- When a pipe crawler fails, it is dragged out backward by a wire. This piece joins the wire's shackle to the crawler.
- Datum: the flat rear cover (rearward is positive), the middle plane, and the floor under the wheels.
- Cover threads: M4 at 13 mm either side of the middle, 25 mm above the floor.
- Above it, a cable socket's flange comes down to 31 mm above the floor. Its nut comes down to 30.5 mm.
- Shackle: 4 mm pin, 8 mm inside width, 16 mm inside length. It reaches 8 mm above and below the mid-plane of the piece it hangs on, and must swing sideways.
- The crawler's belly is 14 mm above the floor; the piece itself must not hang lower.
- 300 N straight back. Permanently wet with sewage.
- 200 a year.

Room is short: the eye has to stay between belly height and the cable nut. A flat leg on the cover with a tongue bent rearward does it in one piece, laser cut from 3 mm stainless 304, tumbled and passivated.

The leg is 38 × 10 mm and ends 1 mm below the socket's flange. The bend has an inner radius of one thickness and brings the tongue down to 14 mm, level with the belly. With the shackle centred on the tongue, its top clears the nut by 7 mm.

The tongue is 16 mm wide, with an 8 mm hole centred 16 mm behind the cover. The 4 mm pin swings freely in it, and the bow clears the rounded end.

The arms between tongue and screws are loaded most. 150 N over 5 mm bends each at 50 MPa, and the 9.5 mm drop twists it at about 58 MPa. Combined that is some 110 MPa, against a yield of about 205.

The part in CadQuery (millimetres):

```python
"""Tow eye. Its leg stands on y = 0; the tongue is bent rearward with an inner radius of one thickness."""

import cadquery as cq

CLEAR = {2: 2.4, 2.5: 2.9, 3: 3.4, 4: 4.5, 5: 5.5}
TOW_T = 3
TOW_W = 38
TOW_H = 10
TOW_Z = 25
TOW_SCREW_X = 13
TONGUE_W = 16
TOW_REACH = 16
TOW_EYE = 8
AHEAD = "XZ"  # its normal points forward
TONGUE_Z = TOW_Z - TOW_H / 2 - 2 * TOW_T

foot = TOW_Z - TOW_H / 2
leg = (
    cq.Workplane(AHEAD, origin=(0, 0, TOW_Z))
    .rect(TOW_W, TOW_H)
    .extrude(-TOW_T)
    .edges("|Y")
    .fillet(TOW_T)
    .pushPoints([(-TOW_SCREW_X, 0), (TOW_SCREW_X, 0)])
    .circle(CLEAR[4] / 2)
    .cutBlind(-TOW_T)
)
bend = (
    cq.Workplane("XY", origin=(0, 0, foot))
    .moveTo(0, TOW_T / 2)
    .rect(TONGUE_W, TOW_T)
    .revolve(90, (0, 2 * TOW_T, 0), (1, 2 * TOW_T, 0))
)
tongue = (
    cq.Workplane("XY", origin=(0, 0, TONGUE_Z))
    .moveTo(-TONGUE_W / 2, 2 * TOW_T)
    .lineTo(TONGUE_W / 2, 2 * TOW_T)
    .lineTo(TONGUE_W / 2, TOW_REACH)
    .threePointArc((0, TOW_REACH + TONGUE_W / 2), (-TONGUE_W / 2, TOW_REACH))
    .close()
    .moveTo(0, TOW_REACH)
    .circle(TOW_EYE / 2)
    .extrude(TOW_T)
)

result = leg.union(bend).union(tongue)
```
